Between a laser cabinet and a safety shutter a narrow infrared beam crosses open air, and this piece must close it in so that no finger can reach it. All distances run along the beam from the inner face of an upright plate, 12 mm thick with a 46 mm bore on the beam's axis: the shutter's plate, with a 12 mm beam hole, stands 94 mm inward, and the cabinet's panel, with a 20 mm port, 23.5 mm outward. Over the last 49 mm before the shutter a solenoid's flank lies 15 mm from the axis, cabinet and bench may shift slightly against each other, and five are needed a year.

I turn it in one piece from 6061 bar and anodise it black, which dulls visible glare. Common black dye still reflects much of the near infrared, so against stray laser light I count on the wall, not on the colour.

It goes into the plate from the cabinet's side. A 45.8 mm pilot fills the 12 mm bore and leaves 0.1 mm all round for epoxy. A flange of 49 mm, 10 mm thick, stops against the plate and covers the cabinet's 20 mm port. It ends 1.5 mm short of the panel, which leaves room for a slight shift, yet no finger fits in between.

Inward the tube is 93.5 mm long and ends 0.5 mm from the shutter. The solenoid limits its outside: at 25 mm diameter it passes with 2.5 mm to spare. The 16 mm bore is wider than the shutter's 12 mm hole, so the tube doesn't clip a beam that the shutter would let through.

CAD program (CadQuery, mm):

```python
"""Port tube. z runs along the beam from the flange's face at the cabinet toward the shutter; the plate's inner face lies at z = 22."""

import cadquery as cq

LEAD_IN = 0.5
BENCH_X = -342
BENCH_T = 12
ROD_L = 400
SHUTTER_AT = (0, -34)
SOLENOID_AT = (-24, 0, 50)
TUBE_PILOT = 46
PORT_TUBE_L, PORT_TUBE_BORE = BENCH_X + BENCH_T + ROD_L - SHUTTER_AT[0] - SOLENOID_AT[0] - 0.5, 16  # from the bench's end to the shutter
PORT_TUBE_PILOT = TUBE_PILOT - 0.2  # leaves a bond line of 0.1

tube = (
    cq.Workplane("XY")
    .circle(49 / 2)
    .extrude(10)
    .faces(">Z")
    .workplane()
    .circle(PORT_TUBE_PILOT / 2)
    .extrude(BENCH_T)
    .faces(">Z")
    .edges()
    .chamfer(LEAD_IN)  # on the pilot
    .faces(">Z")
    .workplane()
    .circle(25 / 2)
    .extrude(PORT_TUBE_L)
    .faces(">Z")
    .workplane()
    .hole(PORT_TUBE_BORE)
    .faces("<Z or >Z")
    .edges()
    .chamfer(LEAD_IN)
)

result = tube
```
